A sprung wheel unit slides up and down on two of these pins, which hang from a vehicle's 3 mm deck. Heights are below the deck's underside.

The deck's hole is 17 mm with flats 13.4 mm apart; an M8 screw comes from above. The sliding block has 12 mm sintered bushes and is 36 mm high over their flanges. Its middle is at 79 mm and moves 10 mm each way. A rubber washer, 24 mm across and 3 mm thick, ends the travel at each end. The lower one rests on a steel washer with an M6 screw.

A spring, 27 mm inside and 32 mm outside, stands on the block, 64 mm down, and must be 61 mm long when fitted. The unit is assembled on the bench, with its springs loaded.

Each pin takes 62 N along travel at the block, plus a couple of 3.7 N m. 480 a year.

The bushes need a smooth stem, so the pin is turned from C45, and the stem is finished to 11.8 mm. That leaves 0.2 mm of play.

The stem is 62 mm long: the block's 36, twice 10 of travel and two 3 mm washers. Above it a 24 mm shoulder stops the upper washer and guides the spring from inside.

A 34 mm cap, 3 mm thick, covers the spring's 32 mm. It keeps the spring captive on the bench, sets its 61 mm and seats against the deck.

With the block at its lowest, the stem's root sees 62 N x 41 mm + 3.7 N m = 6.2 N m. In 11.8 mm that is about 39 MPa.

A 16 mm spigot with flats 13 mm apart enters the deck's hole and stops the pin turning while its M8 screw is tightened. The foot is tapped M6.

The model, in CadQuery:

```python
"""Guide pin. Its cap keeps the spring captive, so that the drive unit is hung without load.

Origin in the middle of the foot's face, Z up: the deck's underside is at z = 110. DECK, SLIDER_Z, PIN_SHOULDER and PIN_FOOT are heights above the floor.
"""

import cadquery as cq

PITCH = {3: 0.5, 4: 0.7, 5: 0.8, 6: 1, 8: 1.25}
CORE = {3: 2.5, 4: 3.3, 5: 4.2, 6: 5, 8: 6.8}
LEAD = 0.5  # lead-in chamfer
PLATE = 3
DECK = 142  # top of the deck, above the floor
SLIDER = (40, 30)
SLIDER_Z = 60
TRAVEL, PIN_D, PIN_PLAY, PIN_HEAD, BUFFER_T = 10, 12, 0.2, 24, 3
PIN_CAP = (34, 3)
SPIGOT = (16, 13, 2.5)
BUSH = (12, 18, 12, 24, 3)  # bore, outside, length, flange, its thickness
PIN_SHOULDER = SLIDER_Z + SLIDER[1] / 2 + BUSH[4] + TRAVEL + BUFFER_T
PIN_FOOT = SLIDER_Z - SLIDER[1] / 2 - BUSH[4] - TRAVEL - BUFFER_T


def turned(*profile):
    """A solid of revolution about Z from (diameter, z) corners."""
    return cq.Workplane("XZ").polyline([(d / 2, z) for d, z in profile]).close().revolve(360, (0, 0, 0), (0, 1, 0))


def drilled_depth(d, depth):
    return depth + 3 * PITCH[d]


def tapped(d, depth):
    """A blind tapped hole down from z = 0, with the tap drill's run-out and point."""
    floor = -drilled_depth(d, depth)
    return turned((0, 0), (d, 0), (d, -depth), (CORE[d], -depth), (CORE[d], floor), (0, floor - 0.3 * CORE[d]))


PIN_L, PIN_THREADS = DECK - PLATE - PIN_FOOT, (16, 16)

stem, shoulder, under, (spigot, flats, high) = PIN_D - PIN_PLAY, PIN_SHOULDER - PIN_FOOT, PIN_L - PIN_CAP[1], SPIGOT
pin = turned((0, 0), (stem - 2 * LEAD, 0), (stem, LEAD), (stem, shoulder), (PIN_HEAD - 2 * LEAD, shoulder), (PIN_HEAD, shoulder + LEAD), (PIN_HEAD, under), (PIN_CAP[0], under),
             (PIN_CAP[0], PIN_L), (spigot, PIN_L), (spigot, PIN_L + high - LEAD), (spigot - 2 * LEAD, PIN_L + high), (0, PIN_L + high))
beside_flats = cq.Workplane("XY", origin=(0, 0, PIN_L)).rarray(1, flats + spigot, 1, 2).rect(2 * spigot, spigot).extrude(high)

result = (
    pin.cut(beside_flats)
    .cut(tapped(6, PIN_THREADS[0]).rotate((0, 0, 0), (1, 0, 0), 180))
    .cut(tapped(8, PIN_THREADS[1]).translate((0, 0, PIN_L + high)))
)
```
